- Lower skin of one sloping tail panel on a survey drone; 40 a year.
- Datum: x from the root fitting's outer face towards the apex, y forward from the trailing edge.
- Panel: symmetrical section, 218 mm chord, 10% thick. The apex fitting's face is at x = 686.9. The upper skin meets this one in the chord plane.
- Ribs, 3 mm thick, at x = 26, 312, 369 and 655.
- Two control surfaces hinge at y = 58, with a nose radius of 6.7 mm, and swing 25° each way.
- A servo sits on the apex side of the ribs at 26 and 369. Its flange covers y = 104.5 to 146.5 and its case is 33 mm long in x. It must slide off its rib and come out downwards.
- Each surface has a 3 mm thick horn, centred 9.5 mm beyond that rib, which swings below the panel.
- About 85 N of air load on the panel at 120 km/h. Sun and rain.

A spar and the ribs hold the panel's shape, so the skin only has to spread 85 N over them. Polycarbonate with a 1.0 mm wall does that, vacuum-formed and routed. Splitting the section at the chord plane leaves no undercut. White paint keeps the sun off, which turns bare polycarbonate yellow and brittle.

The skin runs from the leading edge back to y = 62.5, which leaves the control surfaces' round noses free to turn. It is 686.6 mm long, just short of both end fittings.

Each servo gets a 42 x 60 mm opening. Its long side spans the 42 mm flange with room for fingers, and its short side takes the 33 mm case once that has left the rib. The opening starts 3 mm from the rib's face, so a land remains for a cover. A notch 6 mm wide in the rear edge gives each horn 1.5 mm on either side. Corners are rounded, as polycarbonate cracks from sharp ones.

The part in build123d (millimetres):

```python
"""Right tail bottom skin.

x = 0 lies 36 mm short of the root fitting's outer face, so x is 36 more here than in the brief.
y runs aft from the trailing edge, so the brief's y is negative here. z = 0 is the chord plane, and this skin lies below it.
"""

import math
from functools import cache
from build123d import *

WING_WALL = 1.0
TAIL_WALL = 1.0
BOND = 0.075  # half the glue line between two skins
PLY = 3
WING_FOIL, TAIL_FOIL = (0.12, 0.03), (0.10, 0)  # thickness and camber: NACA 3412 and 0010
EDGE = 0.8  # half the thickness of a trailing edge
BREAK_X = 660
ROOT_LEAD, ROOT_TRAIL, BREAK_LEAD, BREAK_TRAIL = 10, 398, 19, 375
HUMP_Y, HUMP_HEIGHT, HUMP_HALF, HUMP_BLEND = 160, 36.5, 104, 7  # the pod's back runs on over the wing
PANEL_LENGTH, PANEL_ROOT, PANEL_TIP = 1303, 355, 195  # outer panel: length and chords
FLAP_CHORD = 58
LINK = 60
LEVER_Z = 6.5
LEVER_T = 3
SERVO_HATCH = (60, 42)
HATCH_LAND = 3
TAIL_ANGLE = 35
TAIL_CHORD = 218
APEX_R = 66
TAIL_START = 36
TAIL_FLAPS = (38, 381)
TAIL_LUGS = (24, 310)
APEX_SCREW_Y, APEX_SCREW_IN = (-192, -105), 13
BOOM_X = 630
X = Vector(1, 0, 0)
Y = Vector(0, 1, 0)
TAIL_END = BOOM_X / math.cos(math.radians(TAIL_ANGLE)) - APEX_R * math.tan(math.radians(TAIL_ANGLE))


def hit(body, start, way):
    """Where a ray first meets a body, and the body's normal there."""
    start, way = Vector(start), Vector(way).normalized()
    found = [(point, normal) for point, normal in body.find_intersection_points(Axis(start, way)) if (point - start).dot(way) > 0]
    return min(found, key=lambda pair: (pair[0] - start).length)


def seat(body, start, way, along=Y):
    """The plane that lies on a curved body where a ray from outside meets it."""
    point, normal = hit(body, start, way)
    normal = normal if normal.dot(Vector(way)) < 0 else -normal
    return Plane(point, along - normal * along.dot(normal), normal)


def curve(points, periodic=False):
    return Edge.make_spline(points, periodic=periodic, parameters=list(range(len(points) + periodic)))


def closed(*runs):
    """A wire through runs of points: a spline through each run, and a line from one run to the next."""
    edges = []
    for run, following in zip(runs, runs[1:] + runs[:1]):
        edges += [curve(run)] if len(run) > 1 else []
        edges += [Edge.make_line(run[-1], following[0])] if (Vector(run[-1]) - Vector(following[0])).length > 1e-6 else []
    return Wire(edges)


def foil(chord, u, side, kind):
    """Height of a four-digit NACA section at the fraction u of its chord; side 1 is the top."""
    half = 5 * kind[0] * (0.2969 * math.sqrt(u) - 0.126 * u - 0.3516 * u ** 2 + 0.2843 * u ** 3 - 0.1036 * u ** 4)
    camber = kind[1] * (u * (0.8 - u) / 0.16 if u < 0.4 else (0.2 + 0.8 * u - u * u) / 0.36)
    return chord * (camber + side * half) + side * EDGE * u


def plan(wing, x):
    """Leading edge and chord of the "centre" wing, an outer "panel" or a "tail" panel."""
    if wing == "centre":
        lead = ROOT_LEAD + (BREAK_LEAD - ROOT_LEAD) * abs(x) / BREAK_X
        return lead, ROOT_TRAIL + (BREAK_TRAIL - ROOT_TRAIL) * abs(x) / BREAK_X - lead
    chord = TAIL_CHORD if wing == "tail" else PANEL_ROOT + (PANEL_TIP - PANEL_ROOT) * x / PANEL_LENGTH
    return -chord, chord


def wing_point(wing, x, u, side):
    lead, chord = plan(wing, x)
    y, z = lead + chord * u, foil(chord, u, side, TAIL_FOIL if wing == "tail" else WING_FOIL)
    if wing == "centre" and side > 0:
        over = HUMP_HEIGHT - 9.5 * ((y - HUMP_Y) / 240) ** 2 - 34 * (abs(x) / HUMP_HALF) ** 2.6 - z
        z += math.tanh(math.sqrt(chord * u / 2.5)) * (over if over > HUMP_BLEND else max(over + HUMP_BLEND, 0) ** 2 / (4 * HUMP_BLEND))
    return Vector(x, y, z)


def wing_line(wing, x, side, inset=0.0, aft=None, count=30):
    """Points from the leading edge back to y = aft, inset under the surface."""
    lead, chord = plan(wing, x)
    last = math.acos(1 - (1.03 if aft is None else (aft - lead) / chord))
    points = [Vector(x, lead + inset, 0)]
    for k in range(1, count + 1):
        u = 1 - math.cos(last * k / count)
        here = wing_point(wing, x, u, side)
        normal = (wing_point(wing, x + 0.1, u, side) - here).cross(wing_point(wing, x, u + 1e-5, side) - here).normalized() * side
        points.append(here - Vector(0, normal.Y, normal.Z) * (inset / (1 - normal.X ** 2)))
    return points


def wing_stations(wing, side):
    """Where sections are drawn: close together over the hump, and a little past both ends."""
    half = {1: [*range(0, 161, 16), 182, 212, 252, 305, 375, 460, 560, BREAK_X + 15], -1: [0, BREAK_X + 15]}[side]
    return {"centre": [-x for x in half[:0:-1]] + half, "panel": [(PANEL_LENGTH + 40) * k / 7 - 25 for k in range(8)], "tail": [TAIL_START - 15, TAIL_END + 15]}[wing]


@cache
def wing_body(wing, side, inset=0.0, depth=3):
    """All that lies under one surface of a wing, down to depth past the chord plane."""
    wires, stations = [], wing_stations(wing, side)
    for x in stations:
        line = wing_line(wing, x, side, inset)
        wires.append(closed(line, [Vector(x, line[-1].Y + depth / 12, -side * depth)], [Vector(x, line[0].Y - depth / 20, -side * depth)]))
    return Solid.extrude(Face(wires[0]), X * (stations[1] - stations[0])) if wing == "tail" else Solid.make_loft(wires, ruled=len(stations) < 4)


def top_seat(wing, x, y, side=1):
    return seat(wing_body(wing, side), (x, y, side * 99), (0, 0, -side)).location


def pierce(holes, depth=5):
    """Drills the piece in hand: holes are (place, diameter), each square to its place."""
    for at, d in holes:
        with Locations(at):
            Cylinder(d / 2, 2 * depth, mode=Mode.SUBTRACT)


def wing_skin(wing, side, outline, holes):
    """One formed skin of a wing or tail panel, trimmed to its outline."""
    with BuildPart() as skin:
        add(wing_body(wing, side))
        extrude(Pos(0, 0, side * BOND) * outline, amount=60, dir=(0, 0, side), mode=Mode.INTERSECT)
        add(wing_body(wing, side, TAIL_WALL if wing == "tail" else WING_WALL, 6), mode=Mode.SUBTRACT)
        pierce(holes)
    return skin.part


def hatch_centre(rib):
    """The hatch beside a rib, through which its servo is changed"""
    return rib + PLY / 2 + HATCH_LAND + SERVO_HATCH[1] / 2, -FLAP_CHORD - LINK


def servo_hatch(rib):
    """Cuts a servo's hatch, and the slot for its horn, in the sketch in hand."""
    with Locations(hatch_centre(rib)):
        RectangleRounded(*SERVO_HATCH[::-1], 2.4, mode=Mode.SUBTRACT)
    with Locations((rib + PLY / 2 + LEVER_Z + LEVER_T / 2, -FLAP_CHORD - 2)):
        SlotOverall(16, 6, rotation=90, mode=Mode.SUBTRACT)


TAIL_CUT = -FLAP_CHORD - 4.5  # where the fixed part ends


def tail_outline(side):
    with BuildSketch() as outline:
        with Locations(((TAIL_START + TAIL_END) / 2, TAIL_CUT)):
            Rectangle(TAIL_END - TAIL_START - 4 * BOND, TAIL_CHORD, align=(Align.CENTER, Align.MAX))
        if side < 0:
            for x in TAIL_FLAPS:
                servo_hatch(x + TAIL_LUGS[0])
    return outline.sketch


def apex_screws():
    return [top_seat("tail", TAIL_END - APEX_SCREW_IN, y) for y in APEX_SCREW_Y]


def tail_holes(side):
    return [(at, 4.3) for at in apex_screws() if side > 0]


@cache
def make_right_tail_bottom_skin():
    return wing_skin("tail", -1, tail_outline(-1), tail_holes(-1))


result = make_right_tail_bottom_skin()
```
